Two of these, one on each side, hold a tablet's tray and a dose meter above a robot's instrument box. Heights count from the box's top, distances sideways from its middle plane. The box's side face is at 90 mm, with M3 threads at -26 mm height; two 8 mm square tie bars end at 90 mm, with M3 threads at 28 mm height. The dose meter's end is at 74.5 mm, with M3 threads at 68 and 88 mm height. The tray rests at 102 mm height, with screws at 63 mm. Along the robot, the meter's threads are at ±46 mm from the bracket's middle and all others at ±57 mm; a radio case begins 71 mm ahead. A hand may push the tray sideways with 100 N. Outdoor use; twenty a year.

Box and meter differ in width by 15.5 mm a side, so the bracket needs a step. I laser-cut it from 1.5 mm 5052 aluminium and bend it: a lower wall flat on the box, a slanted step above the tie bars, an upper wall on the meter, and a lip turned in under the tray.

It is 140 mm wide, which just clears the radio case and gives the thin sheet its strength. Each bracket takes 50 N. As a plain cantilever from its lower screws that is 50 × 128 = 6,400 N mm, and with two screw holes taken off the width it makes 128 MPa, against a yield of about 190. The tie bars and the meter join both brackets, so the real stress is lower.

The lip has two drilled holes for press-in nuts, because nobody can hold a loose nut under the tray. The other holes are plain clear holes. The part is tumbled and painted.

The part in CadQuery (millimetres):

```python
"""Tray bracket. z is the height above the ground that the robot stands on; the box's top is at z = 496."""

import math

import cadquery as cq

CLEAR = {2.5: 2.9, 3: 3.4, 4: 4.5, 5: 5.5, 6: 6.6, 8: 9}  # ISO 273 medium
CLINCH_HOLE = 4.2
BOX_HALF = 90
SHEET = 1.5
BRIDGE_L = 140
BRIDGE_LOW = 460
BRIDGE_STEP = (532, 550)
BRIDGE_X = 76
BRIDGE_LIP = 54
BRIDGE_SCREWS, BRIDGE_LOW_Z, BRIDGE_HIGH_Z, BRIDGE_TOP_X = (-57, 57), 470, 574, 63
BRACE_Z = 524
DOSIMETER_SCREWS = [(46 * i, 10 * j) for i in (-1, 1) for j in (-1, 1)]
TOP_Z = 598

# The sheet's two sides meet the step's bends this far below and above the middle line's corners
slope = math.atan2(BOX_HALF + SHEET - BRIDGE_X, BRIDGE_STEP[1] - BRIDGE_STEP[0])
miter = SHEET / 2 * math.tan(slope / 2)

inner_side = [
    (BOX_HALF, BRIDGE_STEP[0] - miter),
    (BRIDGE_X - SHEET, BRIDGE_STEP[1] - miter),
    (BRIDGE_X - SHEET, TOP_Z - SHEET),
]
outer_side = [
    (BOX_HALF + SHEET, BRIDGE_STEP[0] + miter),
    (BRIDGE_X, BRIDGE_STEP[1] + miter),
    (BRIDGE_X, TOP_Z),
]

bracket = (
    cq.Workplane("XZ")
    .polyline(
        [(BOX_HALF, BRIDGE_LOW)]
        + inner_side
        + [(BRIDGE_LIP, TOP_Z - SHEET), (BRIDGE_LIP, TOP_Z)]
        + outer_side[::-1]
        + [(BOX_HALF + SHEET, BRIDGE_LOW)]
    )
    .close()
    .extrude(BRIDGE_L / 2, both=True)
)

# Bends, at an inner radius of one thickness
inside = [inner_side[0], outer_side[1], inner_side[2]]
outside = [outer_side[0], inner_side[1], outer_side[2]]
for corners, radius in ((inside, SHEET), (outside, 2 * SHEET)):
    for x, z in corners:
        bracket = bracket.edges("|Y").edges(cq.selectors.NearestToPointSelector((x, 0, z))).fillet(radius)

bracket = (
    bracket
    .copyWorkplane(cq.Workplane("YZ", origin=(BOX_HALF + SHEET, 0, 0)))
    .pushPoints([(y, z) for y in BRIDGE_SCREWS for z in (BRIDGE_LOW_Z, BRACE_Z)])
    .hole(CLEAR[3], SHEET)
    .copyWorkplane(cq.Workplane("YZ", origin=(BRIDGE_X, 0, BRIDGE_HIGH_Z)))
    .pushPoints(DOSIMETER_SCREWS)
    .hole(CLEAR[3], SHEET)
    .copyWorkplane(cq.Workplane("XY", origin=(0, 0, TOP_Z)))
    .pushPoints([(BRIDGE_TOP_X, y) for y in BRIDGE_SCREWS])
    .hole(CLINCH_HOLE, SHEET)
)

result = bracket
```
